- Lower half of a clamp that holds a drone's motor on its arm tube, and the mount for a spray nozzle's plate.
- Datum: the tube's axis under the motor's shaft; x outward, z down. The tube is 50 mm outside and ends at x 66. It comes drilled for two 4 mm blind rivets, at x 52 and 30° below its sides.
- The upper half carries the motor. It runs from x −52 to 66, is 57 mm round at its ends, and has M4 threads at x ±31, y ±29.5, opening downward.
- Nozzle plate: four M4 screws on 40 × 28 mm, centred on x 10; its face lies at z 42. Behind its middle a nut needs a space 28 mm across and 10 deep.
- Load: the motor lifts 390 N, which pulls this half up against the tube. It must not creep along the tube.
- Spray, hosing, vibration.
- 4,000 a year.

This half works as a saddle hung from four screws: 390 N is about 98 N for each, and the long seat spreads it over 118 mm of tube. The casting stops 0.3 mm short of the tube's middle, as a matching upper half would, so the screws close on the tube and not on each other.

Round the screws the sleeve swells to an oval 68 mm wide, and between them it is cored to an even wall. The screw heads sink into wells and bear 6 mm from the joint. The wells are open at the oval's flanks, where the heads' edges stand about 0.6 mm proud, so little is left to catch a spray hose.

A pad grows down to z 42 for the nozzle plate. It is hollow but for four threaded bosses, which saves metal and leaves the nut its space.

Two holes near the outer end take blind rivets into the tube, against creep. A380 die-casting gives all this in one shot at 4,000 a year; only threads and rivet holes are drilled. Powder coat keeps the spray off the metal, but the joint stays 0.6 mm open, and the two cored pockets beside the tube are cups that fill through it: without an outlet, each would hold about 6 ml of spray. So a 4 mm drain hole is cast through each pocket's floor, at x −20, y ±8, just clear of the nozzle plate's pad.

The part in OpenSCAD (millimetres):

```openscad
// Pod cap.

$fn = 96;

DRAFT = 1.5; // on castings and mouldings
SPLIT = 0.3; // each half of a clamp stops this short of the tube's middle
TUBE_D = 50;
TUBE_END = 66;
FORK_DRAFT = 1;
BARREL_D = 57;
BARREL_FN = 192;
POD_START = -52;
SIDES = [-1, 1];
// the sleeve swells to an oval that takes in its screws
SWELL_X = 38;
SWELL_Y = 34;
SWELL_RUN = 9;
POD_SCREW_X = 31;
POD_SCREWS = [for (i = SIDES, j = SIDES) [i * POD_SCREW_X, j * 29.5]];
POD_SEAT = 6;
POD_WELL = 7.6;
POD_RIVET_X = 52;
POD_RIVET_ANGLE = 30;
// let spray out of the cored pockets beside the tube
POD_DRAIN_D = 4;
POD_DRAINS = [for (j = SIDES) [-20, j * 8]];
PAD_X = 10;
PAD_Z = 42;
NOZZLE_SCREWS = [for (i = SIDES, j = SIDES) [PAD_X + i * 20, j * 14]];
NOZZLE_SCREW_D = 4;
TAP_DRILL = 3.3;
THREAD_PITCH = 0.7;
eps = 0.01;

module at(centres) {
    for (c = centres) translate(c) children();
}

// A round peg from z0 to z1, narrowing by the draft on the way.
module peg(d, z0, z1, draft = 0) {
    end = d - 2 * abs(z1 - z0) * tan(draft);
    translate([0, 0, min(z0, z1)])
        cylinder(h = abs(z1 - z0), d1 = z1 > z0 ? d : end, d2 = z1 > z0 ? end : d);
}

// A block with rounded corners from z0 to z1, narrowing by the draft on the way.
module pad(length, width, r, z0, z1, draft) {
    hull()
        for (i = SIDES, j = SIDES)
            translate([i * (length / 2 - r), j * (width / 2 - r), 0])
                peg(2 * r, z0, z1, draft);
}

// A sharp-cornered block, narrowing upward by the draft.
module block(length, width, height, draft) {
    inset = 2 * height * tan(draft);
    linear_extrude(height = height, scale = [1 - inset / length, 1 - inset / width])
        square([length, width], center = true);
}

// A slot across y, extruded both ways along x.
module oval(width, height, reach) {
    rotate([90, 0, 90])
        linear_extrude(height = 2 * reach, center = true)
            hull()
                for (j = SIDES)
                    translate([j * (width - height) / 2, 0])
                        circle(d = height, $fn = BARREL_FN);
}

// Half of the smooth sleeve round the tube: round at its ends.
module pod_sleeve() {
    r = BARREL_D / 2;
    intersection() {
        oval(2 * SWELL_Y, BARREL_D + 1, TUBE_END + 1);
        rotate([0, 90, 0])
            rotate_extrude($fn = BARREL_FN)
                polygon([
                    [0, POD_START - 1],
                    [r, POD_START - 1],
                    [r, -SWELL_X - SWELL_RUN],
                    [SWELL_Y + 1, -SWELL_X + 2],
                    [SWELL_Y + 1, SWELL_X - 2],
                    [r, SWELL_X + SWELL_RUN],
                    [r, TUBE_END + 1],
                    [0, TUBE_END + 1]
                ]);
        translate([(POD_START + TUBE_END) / 2, 0, SPLIT])
            block(TUBE_END - POD_START, 4 * r, 2 * r - SPLIT, DRAFT);
    }
}

// Between the screws the oval is cored out to an even wall.
module swell_hollows() {
    wall = (BARREL_D - TUBE_D) / 2;
    reach = POD_SCREW_X - 6;
    intersection() {
        oval(2 * (SWELL_Y - wall), TUBE_D - 1, reach + 1);
        block(2 * reach, 2 * SWELL_Y, TUBE_D, 2 * DRAFT);
    }
}

module tube_seat(x0, x1) {
    translate([x0 - 1, 0, 0])
        rotate([0, 90, 0])
            cylinder(h = x1 - x0 + 2, d = TUBE_D, $fn = BARREL_FN);
}

module nozzle_pad() {
    difference() {
        translate([PAD_X, 0, 0]) pad(53, 40, 5, 12, PAD_Z, DRAFT);
        difference() {
            translate([PAD_X, 0, 0]) pad(46, 33, 3, PAD_Z + eps, 10, DRAFT);
            at(NOZZLE_SCREWS) peg(9.5, 9, PAD_Z + 1, DRAFT);
        }
    }
}

// The lower half of the clamp, drawn upside down, with the pad for a nozzle rod.
module pod_cap_casting() {
    difference() {
        union() {
            pod_sleeve();
            nozzle_pad();
        }
        tube_seat(POD_START, TUBE_END);
        swell_hollows();
        at(POD_SCREWS) {
            peg(POD_WELL, POD_SEAT, BARREL_D / 2, -FORK_DRAFT);
            peg(4.7, POD_SEAT + eps, 0, DRAFT);
        }
        at(POD_DRAINS) peg(POD_DRAIN_D, TUBE_D / 2 - 2, BARREL_D / 2 + 1, -DRAFT);
    }
}

module pod_rivet_holes() {
    for (j = SIDES)
        translate([POD_RIVET_X, 0, 0])
            rotate([j * (90 - POD_RIVET_ANGLE), 0, 0])
                peg(4.1, BARREL_D / 2 - 8, BARREL_D / 2 + 1);
}

module nozzle_taps(depth) {
    at(NOZZLE_SCREWS) {
        peg(NOZZLE_SCREW_D, PAD_Z - depth, PAD_Z + 1);
        peg(TAP_DRILL, PAD_Z - depth - 3 * THREAD_PITCH, PAD_Z + 0.5);
    }
}

difference() {
    pod_cap_casting();
    nozzle_taps(9);
    pod_rivet_holes();
}
```
